Connect a gearmotor shaft to the plastic drive wheel of a rubber track. Take the wheel's seating face as datum.

Shaft: 17 mm diameter as far as 2.5 mm outboard of the datum, with a 6 mm key, 25 mm long, that stands 2.5 mm above it. A hardened washer, 30 mm outside and 3 mm thick, sits on the shaft's 20 mm shoulder with its face 26.5 mm inboard of the datum. An M12 nut on a 24 mm washer closes the stack from outboard at 50 N m.

Wheel: a 52 mm recess, 6 mm deep, centres it; a 28 mm well, 22 mm deep from the datum, leaves room for the shaft nut; five M8 bolts on a 102 mm circle hold it, with nuts on the inboard side.

Torque reaches 54 N m in both directions, with frequent reversals. The track pulls 12.5 mm outboard of the datum with 800 N, briefly 1,870 N after a kerb. The joint must not work loose. The machine drives through mud and must be light. Quantity: 20 a year.

The key decides the material. 54 N m at 8.5 mm radius is 6.4 kN, on a flank 2.5 mm high and 19 mm long between the key's round ends: 134 MPa, reversing. That is about half of 6061's yield, so the hub is 7075, with nearly four times in hand and still a third of steel's weight.

The 42 mm barrel runs the full 26.5 mm to the washer. At 50 N m the nut clamps with about 21 kN. The joint would open first under the washer, on the shaft's 20 mm shoulder. The kerb load tips it there with 1,870 N × 42 mm = 79 N m; that narrow ring, 17 to 20 mm, stays closed up to about 90 N m.

A 122 mm flange, 6.5 mm thick, takes the five bolts and gives the plastic wheel a broad seat, and a 3 mm fillet joins it to the barrel. The spigot is 51.9 mm, 4 mm high, inside the 6 mm recess, so the flange seats first. Spigot, flange face and bore are turned in one chucking to run true; the keyway is broached.

CAD program (FreeCAD, mm):

```python
"""Drive hub."""

import math

import FreeCAD as App
import Part
from FreeCAD import Vector

HUB_BOLT_R = 51
HUB_BOLTS = 5
PILOT_D = 52
PILOT_H = 4
PILOT_PLAY = 0.1
FLANGE_D, FLANGE_T, HUB_FILLET = 122, 6.5, 3
DRIVE_HUB_D, DRIVE_HUB_L = 42, 26.5  # it is clamped with 50 N m against a 300 HV washer on the shaft's shoulder
LEAD_IN = 0.5
SHAFT_D = 17
KEY_W = 6
KEYWAY_TO = 11.3
WASHER = {6: (6.4, 12, 1.6), 8: (8.4, 16, 1.6), 12: (13, 24, 2.5), 16: (17, 30, 3)}


def circles(shape, radius, z):
    """The circular edges of this radius at this height."""
    return [
        e for e in shape.Edges
        if isinstance(e.Curve, Part.Circle)
        and abs(e.Curve.Radius - radius) < 1e-4
        and abs(e.Curve.Center.z - z) < 1e-4
    ]


def hub_blank(barrel, length):
    """Barrel, flange and pilot; the disc seats on z = 0."""
    pilot_r = (PILOT_D - PILOT_PLAY) / 2
    hub = Part.makeCylinder(barrel / 2, length, Vector(0, 0, -length))
    flange = Part.makeCylinder(FLANGE_D / 2, FLANGE_T, Vector(0, 0, -FLANGE_T))
    pilot = Part.makeCylinder(pilot_r, PILOT_H)
    hub = hub.multiFuse([flange, pilot]).removeSplitter()
    rims = (
        circles(hub, barrel / 2, -length)
        + circles(hub, pilot_r, PILOT_H)
        + circles(hub, FLANGE_D / 2, -FLANGE_T)
        + circles(hub, FLANGE_D / 2, 0)
    )
    hub = hub.makeChamfer(LEAD_IN, rims)
    hub = hub.makeFillet(HUB_FILLET, circles(hub, barrel / 2, -FLANGE_T))
    for i in range(HUB_BOLTS):
        a = 2 * math.pi * i / HUB_BOLTS
        base = Vector(HUB_BOLT_R * math.cos(a), HUB_BOLT_R * math.sin(a), -length)
        hub = hub.cut(Part.makeCylinder(WASHER[8][0] / 2, length + PILOT_H, base))
    return hub


hub = hub_blank(DRIVE_HUB_D, DRIVE_HUB_L)
hub = hub.cut(Part.makeCylinder(SHAFT_D / 2, 4 * DRIVE_HUB_L, Vector(0, 0, -2 * DRIVE_HUB_L)))
hub = hub.makeChamfer(LEAD_IN, circles(hub, SHAFT_D / 2, -DRIVE_HUB_L))
keyway = Part.makeBox(KEYWAY_TO, KEY_W, 4 * DRIVE_HUB_L, Vector(0, -KEY_W / 2, -2 * DRIVE_HUB_L))  # DIN 6885 keyway
hub = hub.cut(keyway)

result = hub
Part.show(result)
```
